The centre of a rubber pump membrane has to be clamped to the rod that pulls it. You design the upper clamp.

Datum: the flat top of the rubber, on the axis. A bead 6.4 mm across stands 0.9 mm above it, round the hole. Through the hole comes the rod's steel boss, 4.5 mm wide, which ends 0.6 mm above the datum and is tapped M2.5. The 0.8 mm membrane is flat out to about radius 6, then bends over and slopes down 4 mm to a fixed rim round a 28 mm bore.

In each stride the rod pulls the centre down 6 mm while up to 75 kPa of vacuum above draws the rubber up, at most 46 N in all. The rubber must not crease or chafe, and no air may pass. Above is a round room of 18.8 mm with its ceiling at 2.85 mm. In the middle of the ceiling a pocket 5.6 mm wide goes up to 4.4 mm, for a screw head 4.7 mm wide and 1.4 mm high. The air is damp. 800 a year.

When the centre goes down, the vacuum lifts the membrane against this washer, so its underside has to be something to roll on. From a flat land of 8.6 mm diameter it curves up at 5 mm radius to a slope of 55 degrees. The rubber lies down on it gradually and meets no edge.

A recess 7.2 mm wide and 0.6 mm deep catches the bead. Its floor seats on the steel boss, so tightening the screw always squeezes the bead by the same 0.3 mm and can't crush it. That seals the hole and keeps the rubber from creeping out.

The outside is 17 mm. That leaves 0.9 mm all round in the room above, because only the membrane guides it. At 2.6 mm thick it fills the height to within 0.25 mm, which keeps dead air out of the pump. It is turned from 303 stainless and passivated.

The part in build123d (millimetres):

```python
"""Bladder washer."""

from math import radians, tan
from build123d import *

bead_r = 0.4
inner_bead_h = 0.6
inner_bead_room = 7.2
clamp_d = 17
clamp_t = 2.6
clamp_land_d = 8.6
clamp_roll_r = 5
clamp_roll = 55
screw_hole = 2.7


def rounded(*corners):
    """A polygon through (x, y), or (x, y, r) where the corner has a radius."""
    with BuildSketch() as sketch:
        with BuildLine():
            Polyline([c[:2] for c in corners], close=True)
        make_face()
        for x, y, r in (c for c in corners if len(c) == 3):
            fillet(sketch.vertices().sort_by_distance((x, y, 0))[0], r)
    return sketch.sketch


def clamp_section():
    """z = 0 is the face that bears on the bladder; the recess seats on the link's boss."""
    hole, room, r = screw_hole / 2, inner_bead_room / 2, clamp_d / 2
    corner = clamp_land_d / 2 + clamp_roll_r * tan(radians(clamp_roll / 2))
    return rounded((hole, inner_bead_h), (room, inner_bead_h), (room, 0, bead_r), (corner, 0, clamp_roll_r), (r, (r - corner) * tan(radians(clamp_roll))), (r, clamp_t), (hole, clamp_t))


with BuildPart() as washer:
    revolve(Plane.XZ * clamp_section(), Axis.Z)

result = washer.part
```
